Trolleys and cartons graze the deck cover of a small transport cart at its corners. This is the rub strip for the front left one.

- The cover is thin plastic. Its corner is a quarter circle of 80 mm radius, leaning in by 1°, and straight walls go on from both ends of it.
- The wall can be covered from its foot, 217 mm above the floor, up to 246 mm, where a round shoulder begins.
- On the front, a sunk grille field ends 55 mm past the corner's end at its foot and 60 mm at its top, with a slanted edge.
- On the side, a stop button's 30 mm head has its middle 83 mm past the corner's end, 234 mm above the floor. Fingers must get round it.
- No holes in the cover.
- 300 a year.

A strip that only has to take scrapes can be thin: 1.5 mm of EPDM, cut flat, bent round the corner and bonded on, so the cover needs no holes. No mould is wanted for 300 a year.

It is 22 mm high, from 222 to 244 mm above the floor, which keeps it 2 mm below the shoulder. On the front it runs 44 mm past the corner at its foot and 49 at its top. That slanted end lies parallel to the grille field, 11 mm from it.

On the side the full height stops soon after the corner, and only a 7 mm high tail goes on along the top, to 54 mm. The button's head begins at 83 − 15 = 68 mm, so 14 mm stay free for the fingers. The strip lies at 79.5 mm radius and beds on the leaning wall.

The model, in build123d:

```python
"""Front left strip."""

from build123d import *

CORNER_X, CORNER_Y = 204, 298
DECK_R = 80
STRIP_Z0, STRIP_Z1, STRIP_T, STRIP_SLANT = 222, 244, 1.5, 5
FRONT_STRIP_X = 155
STRIP_SIDE_Y = 292
STRIP_TAIL_H = 7
FRONT_TAIL_Y = 244
STRIP_R = DECK_R - 0.5  # the rubber beds on the drafted wall


def corner_strip(end_x, tail_y):
    """A black strip round the deck's corner at +x, +y, about that corner's centre: slanted at the end face, with a thin tail along the side."""
    end, tail, side = end_x - CORNER_X, tail_y - CORNER_Y, STRIP_SIDE_Y - CORNER_Y
    with BuildPart() as strip:
        with BuildSketch(Plane.XY.offset(STRIP_Z0)):
            Circle(STRIP_R + STRIP_T)
            Circle(STRIP_R, mode=Mode.SUBTRACT)
            Rectangle(2 * STRIP_R, 2 * STRIP_R, align=Align.MIN, mode=Mode.INTERSECT)
        extrude(amount=STRIP_Z1 - STRIP_Z0)
        with BuildSketch(Plane.XZ.offset(-STRIP_R)):
            Polygon((end + STRIP_SLANT, STRIP_Z0), (0, STRIP_Z0), (0, STRIP_Z1), (end, STRIP_Z1), align=None)
        extrude(amount=-STRIP_T)
        with BuildSketch(Plane.YZ.offset(STRIP_R)):
            Polygon((side, STRIP_Z0), (0, STRIP_Z0), (0, STRIP_Z1), (tail, STRIP_Z1), (tail + STRIP_SLANT, STRIP_Z1 - STRIP_TAIL_H),
                    (side - 2 * STRIP_SLANT, STRIP_Z1 - STRIP_TAIL_H), align=None)
        extrude(amount=STRIP_T)
    return strip.part


def make_front_right_strip():
    return corner_strip(FRONT_STRIP_X, FRONT_TAIL_Y)


piece = make_front_right_strip()
plane = Plane.YZ

with BuildPart() as other:
    add(mirror(piece, plane, mode=Mode.PRIVATE))

result = other.part
```
